Each of a quadcopter's four motors is screwed down through the 3.4 mm plastic floor of a cup, and this part lies under that floor so that the screw heads do not sink into it; forty are needed a year. About the motor's axis, the cup is 22 mm wide inside, four M3 × 8 screws with 5.7 mm heads stand on a 16 mm circle, their threads in the motor's foot are 3.6 mm deep, and the floor has a 6 mm hole for the end of the shaft. The motor pulls upward with 6 N, shakes, and warms the plastic.

Warm plastic creeps under small screw heads, and the screws then lose their grip. One metal disc joins all four heads and presses on nearly the whole floor.

The thickness follows from the screws. With 1.5 mm, an 8 mm screw reaches 8 − 3.4 − 1.5 = 3.1 mm into the motor's foot. With 1 mm it would reach 3.6 mm, the very end of the thread, and might bottom before it clamps.

The disc is 21.6 mm across, which drops into the 22 mm cup and still lies under almost all of each head. Its 3.2 mm holes let the screws centre on the motor, and a 6 mm hole leaves the shaft free. It is a flat shape without bends, so I have it laser cut from 5052 sheet, holes first, and tumbled to take off the burrs.

The part in CadQuery (millimetres):

```python
"""Motor plate. Spreads the four motor screws' load over the whole floor of the cup"""

import cadquery as cq

SHAFT_HOLE = 6
MOTOR_CIRCLE = 16  # 16 x 16 motor foot, four M3
MOTOR_PLATE_D, MOTOR_PLATE_T, MOTOR_PLATE_HOLE = 21.6, 1.5, 3.2

plate = (
    cq.Workplane("XY")
    .circle(MOTOR_PLATE_D / 2)
    .circle(SHAFT_HOLE / 2)
    .polarArray(MOTOR_CIRCLE / 2, 45, 360, 4)
    .circle(MOTOR_PLATE_HOLE / 2)
    .extrude(MOTOR_PLATE_T)
)

result = plate
```
